- Seals and guides three motor leads where they leave the mounting face of a spraying drone's motor.
- Datum: mounting face and motor axis, in mm.
- Window: 14 along the rim × 7.3 radially, corners of 3, centred 36.45 out. The wall is 2.5 thick, and the window flares at 45° to 18.4 × 8.6 on its inner face.
- Leads: 3.5 each, side by side in a sleeve 11 × 4. They lean 30° outward from the axis and cross the face 37 out.
- The two outer leads start to turn aside 4.2 before the face; their bends end 36 out, at ±22° and 6.2 high.
- Each lead ends in a splice under a shrink sleeve of its own, 4 across. The outer two lie at the ends of the bends; the middle one runs through the boot and out behind its lip, from 3.5 before the face to 6.3 past it along the lead, and narrows to 3.5 across just past the face.
- Room: 10 outside the face; inside, radii 31 to 44.
- Epoxy is cast behind it and takes any pull on the leads.
- Rain, pesticide, warm coils close by.
- Needed: 1,500 a year.

The boot must hold itself in the window until the epoxy is cast, and keep that epoxy and the rain apart. I make it a grommet in EPDM, which stands water and weather. Pesticides carried in oil or solvent swell it; a drone that sprays those needs the boot in FKM.

A foot of 14.2 × 8.9 mm lies on the face and laps the window's long sides by 0.8 mm. The neck fills window and flare with 0.15 mm of squeeze on the long sides. Behind the wall a lip of 20.6 × 10.5 mm, 1.5 mm thick, laps the flare by about 1 mm all round.

The spout runs 6.3 mm along the leads and leans with them. Its passage is 3.7 mm high, so it grips the 4 mm sleeve. That does not close the hollows between the round leads: four, of about 1.3 mm² each, run in from the mouth and would let rain in and epoxy out. The leads touch, which leaves no room for rubber between them, so I fill the hollows with neutral-cure silicone sealant. It is pressed in 2 mm deep from the mouth once the boot sits in the window, and cures for a day before the epoxy is cast. Oil and solvent swell plain silicone too, so a boot in FKM gets fluorosilicone sealant. Further in, the passage opens like a trumpet and supports the outer leads as they bend.

It is transfer moulded, parted on its plane of symmetry, with a sliding core for the passage.

The model, in build123d:

```python
"""Boot.

The origin is where the middle lead crosses the mounting face, 37 from the motor axis.
z runs inward along that lead, 30 degrees off the axis; x runs along the rim.
"""

import math
from build123d import *

STATOR_Z = 11
TOOTH_W = 2.5
EPOXY = 0.1
WIRE_D, OVER_ENAMEL = 0.7, 0.75
INNER_LAYER = TOOTH_W / 2 + EPOXY + OVER_ENAMEL / 2
OUTER_LAYER = INNER_LAYER + OVER_ENAMEL
COIL_END_Z = STATOR_Z - OUTER_LAYER - WIRE_D / 2
FLANGE_T = 2.5
WINDOW_X, WINDOW_L, WINDOW_W, WINDOW_CORNER = 36.45, 7.3, 14, 3  # under the boot's foot
FLARE_L, FLARE_W = 8.6, 18.4  # the window is countersunk from inside, for the outer leads' bends
LEAD_D = 3.5  # 14 AWG in silicone
BOOT_LEAN, PASSAGE_X, BOOT_REACH = 30, 37, 6.3
SHRINK_WALL = 0.25
SLEEVE_H = LEAD_D + 2 * SHRINK_WALL
BOOT_FOOT, FOOT_CORNER = (14.2, 8.9), 4.2  # the bead on the mounting face; fuller at its inner corners, so that the neck's wall fills
BOOT_WAIST, BOOT_MOUTH = (12.5, 6.1), (12.3, 5.4)
BOOT_LIP, LIP_T = (20.6, 10.5), 1.5
BOOT_SQUEEZE = 0.15  # on the sleeves, and in the window
BEND_FROM, BEND_TO, BEND_EASE = 4.2, 22, 6  # the outer leads turn from so far inside the spout to this angle, at three diameters' radius
JOINT_R = 36
JOINT_Z = COIL_END_Z - LEAD_D / 2 - SHRINK_WALL


def polar(radius, angle, z=0):
    return Vector(radius * math.cos(math.radians(angle)), radius * math.sin(math.radians(angle)), z)


def lead_bend(side):
    """An outer lead's middle line, from inside the spout into its sleeve."""
    start, end = (BOOT * Pos(side * LEAD_D, 0, -BEND_FROM)).position, polar(JOINT_R, side * BEND_TO, JOINT_Z)
    return Edge.make_bezier(start, start + Plane(BOOT).z_dir * BEND_EASE, end - polar(BEND_EASE, side * (BEND_TO + 90)), end)


def boot_face():
    """The mounting face at the window's middle, as the boot sees it: its own z runs inward along the leads."""
    return Plane(Rot(BOOT_LEAN, 0, 0) * Pos(0, PASSAGE_X - WINDOW_X, 0))


def boot_passage(reach):
    """Straight and tight in the spout, then a trumpet that the outer leads lie in as they turn aside."""
    bend, height, sections = lead_bend(1).moved(BOOT.inverse()), SLEEVE_H - 2 * BOOT_SQUEEZE, []
    for k in range(7):
        middle, slant = bend @ (k / 8), (bend % (k / 8)).Z
        stretch = LEAD_D / slant / (height - middle.Y)  # the ends are the slanting leads' own ovals
        with BuildSketch(Plane.XY.shift_origin((0, middle.Y / 2, 0)).offset(middle.Z)) as section:
            SlotCenterToCenter(2 * middle.X / stretch, height - middle.Y)
            scale(by=(stretch, 1, 1))
        sections.append(section.sketch.face())
    with BuildPart() as passage:
        loft(sections)
        extrude(sections[0], reach, dir=(0, 0, -1))
        extrude(sections[-1], reach, dir=(0, 0, 1))
    return passage.part


BOOT = Pos(PASSAGE_X, 0, 0) * Rot(0, 0, 90) * Rot(-BOOT_LEAN, 0, 0)
hollow = True

face = boot_face()
with BuildPart() as boot:
    # spout, flaring from the oval mouth to its foot on the mounting face
    with BuildSketch(face) as foot:
        Rectangle(*BOOT_FOOT)
        fillet(foot.vertices().group_by(Axis.Y)[0], FOOT_CORNER)
        fillet(foot.vertices().group_by(Axis.Y)[-1], WINDOW_CORNER)
    with BuildSketch(Plane(Pos(0, 0, -BOOT_REACH / 2) * Rot(BOOT_LEAN / 2, 0, 0) * Pos(0, 0.3, 0))):
        RectangleRounded(*BOOT_WAIST, BOOT_MOUTH[1] / 2)
    with BuildSketch(Plane.XY.offset(-BOOT_REACH)):
        RectangleRounded(*BOOT_MOUTH, BOOT_MOUTH[1] / 2 - 0.1)
    loft()
    # neck, tight in the window and filling its countersink
    with BuildSketch(face):
        RectangleRounded(WINDOW_W, WINDOW_L + 2 * BOOT_SQUEEZE, WINDOW_CORNER)
    extrude(amount=FLANGE_T)
    with BuildSketch(face.offset(FLANGE_T)):
        RectangleRounded(FLARE_W + 2 * BOOT_SQUEEZE, FLARE_L + 2 * BOOT_SQUEEZE, WINDOW_CORNER)
    extrude(amount=-FLANGE_T, taper=45)
    # lip behind the flange
    with BuildSketch(face.offset(FLANGE_T)):
        RectangleRounded(*BOOT_LIP, WINDOW_CORNER + 1)
    extrude(amount=LIP_T)
    # the passage grips the sleeve; sealant pressed in at the mouth fills the hollows between the leads
    if hollow:
        add(boot_passage(BOOT_REACH), mode=Mode.SUBTRACT)

result = boot.part
```
